Behind each slot of a grab's fixed jaw, the hollow jaw must be closed against stones and the tines' load passed to the head. The wall stands between two webs 157.5 mm apart, and between a gripping skin and a back skin that are 105.3 mm apart at the nearer side. Measured from the inner web, a 20 mm head plate ends square on the wall from 92 to 112 mm. The outer web can bring 33 kN of shear, acting from one skin toward the other. Each year 240 are needed.

This wall works as a short beam between the outer web and the head plate. The free span is 157.5 - 112 = 45.5 mm, so 33 kN makes 1.5 kN m. A plate 10 mm thick and 105 mm deep then sees about 82 MPa in bending and 31 MPa in mean shear.

S355 suits it, since it is welded on all sides and lies behind the gripping skin. The shape is a plain laser-cut rectangle, 157.5 × 105.2 mm. The back skin is curved, so the height is taken at the nearer face of the plate, less 0.1 mm. The slightly wider gap at the other face is filled by the weld. There are no bevels or notches to cut.

CAD program (CadQuery, mm):

```python
"""Fixed slot plate. x runs from its edge at the gripping skin to the back skin, y from the middle of its width.
With the inner web at y = -78.75, the head plate ends on it from y = 13.25 to 33.25."""

from math import cos, radians, sin, sqrt
import cadquery as cq

FIT_UP = 0.1  # root gap of curved seams
CHEEK_T, WEB_T, SKIN_T, BACK_T = 15, 12, 12, 10
BACK_R = 540
BACK_INSET = 10
TINE_W = 100
SKIN_LIP = 8
SLOT_PLATE_BACK = 1.6
FIXED = dict(hand=1, face=[(571, 591, 440), (656, 644, 535)], back=(525, BACK_R, BACK_R),
             tines=(-240, 0, 240), slot=(252.5, 262.4))


def toward(angle):
    return cq.Vector(cos(radians(angle)), sin(radians(angle)))


def to_circle(point, way, centre, radius):
    """The distance from a point inside a circle to its rim, in a given direction."""
    offset = point - cq.Vector(*centre[:2])
    along = offset.dot(toward(way))
    return sqrt(along**2 + radius**2 - offset.Length**2) - along


def tine_cores(jaw):
    """The middle of the room inside each tine: the cheeks are thicker than the webs."""
    return [y - (CHEEK_T - WEB_T) / 2 * (y > 0) + (CHEEK_T - WEB_T) / 2 * (y < 0) for y in jaw["tines"]]


def gaps(middles, width):
    """The slots between strips of one width, as (middle, width)."""
    return [((a + b) / 2, b - a - width) for a, b in zip(middles, middles[1:])]


def slot_plate_foot(jaw):
    """Where the slot plates meet the inner skin, their direction, and their height to the back skin."""
    arc, way = jaw["face"][-1], jaw["slot"][0] - jaw["hand"] * SLOT_PLATE_BACK
    foot = cq.Vector(*arc[:2]) + toward(way) * (abs(arc[2]) + SKIN_T + FIT_UP)
    faces = [foot + toward(way + 90) * (side * BACK_T / 2) for side in (-1, 1)]
    return foot, way, min(to_circle(face, way, jaw["back"], BACK_R - BACK_INSET - BACK_T) for face in faces) - FIT_UP


CORE_W = TINE_W - 2 * SKIN_LIP - CHEEK_T - WEB_T
jaw = FIXED

height = slot_plate_foot(jaw)[2]
width = gaps(tine_cores(jaw), CORE_W + 2 * WEB_T)[0][1]

result = cq.Workplane("XY").box(height, width, BACK_T, centered=(False, True, True))
```
